The rod is the moving half of a strut: a ball nut drives it, and it carries the upper hinge. Heights are from the strut's lower hinge, with the rod at mid-travel; it moves ±10.5 mm.

- Nut: 11.97 mm across, from 67 to 77, then an M10 × 1 thread 5 mm long.
- Screw: 6 mm, its end at 92.5. It doesn't move with the rod.
- Guide: a plastic bush, 16 mm bore, from 80 to 98.5, with an O-ring at 91.3. It swells when warm and needs 0.08 mm of play. The rod goes in from below.
- Stops: rubber rings, 20 × 16.2 × 1 mm. One lies below, its top at 56.5; the other is glued to the rod and meets the bush.
- Top: a ring of 13 mm bore from 104.5 to 108, a loose 4.5 mm collar, then the hinge fork with an M11 × 0.75 thread.

Force is 450 N at most. No dirt may reach the screw from above. The rod must be held against turning while the fork is screwed on.

Stainless 303, turned, with the sliding face ground to 15.92 mm for the play that the bush needs.

The bore is blind, which shuts the screw off from above. It ends at 104; with the rod at its lower stop the screw reaches 103, so 1 mm is left. The nut sits in a 12 mm seat, with 2 mm of wall round it, and screws into the M10 thread above.

The ground face runs from 68.5 to 103.3. At the lower stop 12.8 mm of it is still in the bush, and it still covers the O-ring. Above it a taper, 0.4 mm deep over 1.2 mm, leads the rod into bush and seal.

A flange for the stops, 20 mm across and 1.5 mm thick, begins at 67 and leaves 10.5 mm of travel each way. Four notches in its rim take a hook spanner or a holding pin. The nose is stepped: a 13.05 mm seat grips the ring, and the M11 thread takes the fork.

CAD program (FreeCAD, mm):

```python
"""Rod."""

import math
import FreeCAD as App
import Part
from FreeCAD import Vector

STROKE, OVERTRAVEL = 10, 0.5  # each way: what the controller uses, and from there to the rubber stops
TRAVEL = STROKE + OVERTRAVEL
LEAD_IN = 0.3  # also on edges that a hand meets
POINT = 140
SHIELD_FLOOR = 55.5
NUT_D, NUT_L, NUT_THREAD = 12, 10, (10, 1, 5)
BUFFER_T = 1
ROD_Z = SHIELD_FLOOR + BUFFER_T + TRAVEL
SCREW_TOP = ROD_Z + NUT_L + NUT_THREAD[2] + TRAVEL
ROD_D, ROD_PLAY, ROD_TAPER, ROD_CENTRE = 16, 0.08, (0.4, 1.2), (4.5, 2)  # the play leaves room for the bush, which swells inward when warm; the taper leads into bush and seal
ROD_FLANGE, ROD_NOTCH_D, ROD_BORE, ROD_BORE_TOP = (20, 1.5), 3, 8, SCREW_TOP + TRAVEL + 1  # the bore is blind
BAND_Z = 104.5
BAND_BORE = 13
COLLAR_Z = (108, 112.5)
NOSE_THREAD, ROD_TOP = (11, 0.75), 116.5


def circle_of(radius, angles):
    return [(radius * math.cos(math.radians(a)), radius * math.sin(math.radians(a))) for a in angles]


def section(points):
    """The half section (radius, height) of a round piece."""
    corners = [Vector(r, 0, z) for r, z in points]
    return Part.Face(Part.makePolygon(corners + corners[:1]))


def point_of(d, angle=POINT):
    return d / 2 / math.tan(math.radians(angle / 2))


def blind(d, depth, point=POINT):
    """A blind hole from z = 0 down."""
    profile = section([(0, 1), (d / 2, 1), (d / 2, -depth), (0, -depth - point_of(d, point))])
    return profile.revolve(Vector(0, 0, 0), Vector(0, 0, 1), 360)


ROD_R, BAND_SEAT_R, ROD_FLANGE_TOP = (ROD_D - ROD_PLAY) / 2, BAND_BORE / 2 + 0.025, ROD_Z + ROD_FLANGE[1]
NUT_SHOULDER, GROUND_TOP = ROD_Z + NUT_L, BAND_Z - ROD_TAPER[1]
ROD_THREAD_TOP, ROD_CORE_TOP = NUT_SHOULDER + NUT_THREAD[2] + 1.5, NUT_SHOULDER + NUT_THREAD[2] + 3.5
ROD_NOSE = [(NOSE_THREAD[0] / 2 - 0.6, ROD_TOP), (NOSE_THREAD[0] / 2, ROD_TOP - 0.6), (NOSE_THREAD[0] / 2, COLLAR_Z[0]), (BAND_SEAT_R - LEAD_IN, COLLAR_Z[0]), (BAND_SEAT_R, COLLAR_Z[0] - LEAD_IN),
            (BAND_SEAT_R, BAND_Z), (ROD_R - ROD_TAPER[0], BAND_Z)]
NUT_SEAT = [(NUT_D / 2 + LEAD_IN, ROD_Z), (NUT_D / 2, ROD_Z + LEAD_IN), (NUT_D / 2, NUT_SHOULDER)]
ROD_NOTCHES = circle_of(ROD_FLANGE[0] / 2, range(0, 360, 90))

core, flange = NUT_THREAD[0] - NUT_THREAD[1], ROD_FLANGE[0] / 2
bore = [(NUT_THREAD[0] / 2, NUT_SHOULDER), (NUT_THREAD[0] / 2, ROD_THREAD_TOP), (core / 2, ROD_THREAD_TOP), (core / 2, ROD_CORE_TOP), (ROD_BORE / 2, ROD_CORE_TOP + point_of(core - ROD_BORE)),
        (ROD_BORE / 2, ROD_BORE_TOP), (0, ROD_BORE_TOP + point_of(ROD_BORE))]
profile = section([(0, ROD_TOP), *ROD_NOSE, (ROD_R, GROUND_TOP), (ROD_R, ROD_FLANGE_TOP), (flange, ROD_FLANGE_TOP), (flange, ROD_Z), *NUT_SEAT, *bore])
rod = profile.revolve(Vector(0, 0, 0), Vector(0, 0, 1), 360)
rod = rod.cut(blind(*ROD_CENTRE).translated(Vector(0, 0, ROD_TOP)))
for x, y in ROD_NOTCHES:
    rod = rod.cut(Part.makeCylinder(ROD_NOTCH_D / 2, ROD_FLANGE[1] + 2, Vector(x, y, ROD_Z - 1)))  # for a hook spanner

result = rod
Part.show(result)
```
